Inside a computer that runs a wafer sorter round the clock, PCI cards are screwed down only at their bracket end, and their free ends must not work up out of the sockets. A hinged steel frame is screwed shut above them; this part stays on the frame through its 125 degree swing and, when shut, holds down the top edges of cards in any of three neighbouring sockets, at 20.32 mm pitch, each card 1.6 mm thick, about 0.1 kg, and nominally 17.7 mm below the frame's flat underside. Measured from the cards' bracket edges, that underside has no openings between 121 mm and the card ends at 160 mm; the air there reaches about 55 °C, card heights vary slightly, and 150 parts are needed a year.

A rigid bar would bear on the tallest card and leave the others loose. A rubber block lets each 1.6 mm edge press its own dent, so a card less than 0.5 mm below its nominal height is still held. EPDM stands years at 55 °C.

The block is 18.2 mm high against a gap of 17.7 mm, which gives 0.5 mm of squeeze when the frame is screwed down. Its length is 2 x 20.32 + 8 = 48.64 mm, so it covers all three card positions and runs 4 mm past the centres of the outer two.

It is water-jet cut from 10 mm sheet, with no mould to pay for at 150 a year; a laser would leave soot on the face to be glued. The sheet's thickness lies along the cards, so the height that sets the squeeze is a cut size and need not match a stock thickness. The 10 mm wide top face is glued to the frame between its openings, and the block swings away with it, leaving nothing loose to put down.

CAD program (FreeCAD, mm):

```python
"""Card stop, drawn lying on its side: X runs across the cards, Y up to the frame and Z along the cards.

The origin is at the centre of the sheet's lower face, so the glued face is at Y = +width / 2.
"""

import FreeCAD as App
import Part
from FreeCAD import Vector

RIM_Z = 144
SLOT_PITCH = 20.32
PCB_T = 1.6
STANDOFF_H = 10
SOCKET_H = 15.5
SOCKET_DEPTH = 7.5
BOARD_Z = STANDOFF_H + PCB_T
CARD_Z = BOARD_Z + SOCKET_H - SOCKET_DEPTH
PCI_CARD_H = 106.7
SQUEEZE = 0.5
PAD_L = 2 * SLOT_PITCH + 8
PAD_W = 10
CARD_STOP_H = RIM_Z - CARD_Z - PCI_CARD_H + SQUEEZE
length = PAD_L
width = CARD_STOP_H
thickness = PAD_W
radius = 1

piece = Part.makeBox(length, width, thickness, Vector(-length / 2, -width / 2, 0))
upright_edges = [e for e in piece.Edges if e.BoundBox.ZLength > thickness / 2]
piece = piece.makeFillet(radius, upright_edges)

result = piece
Part.show(result)
```
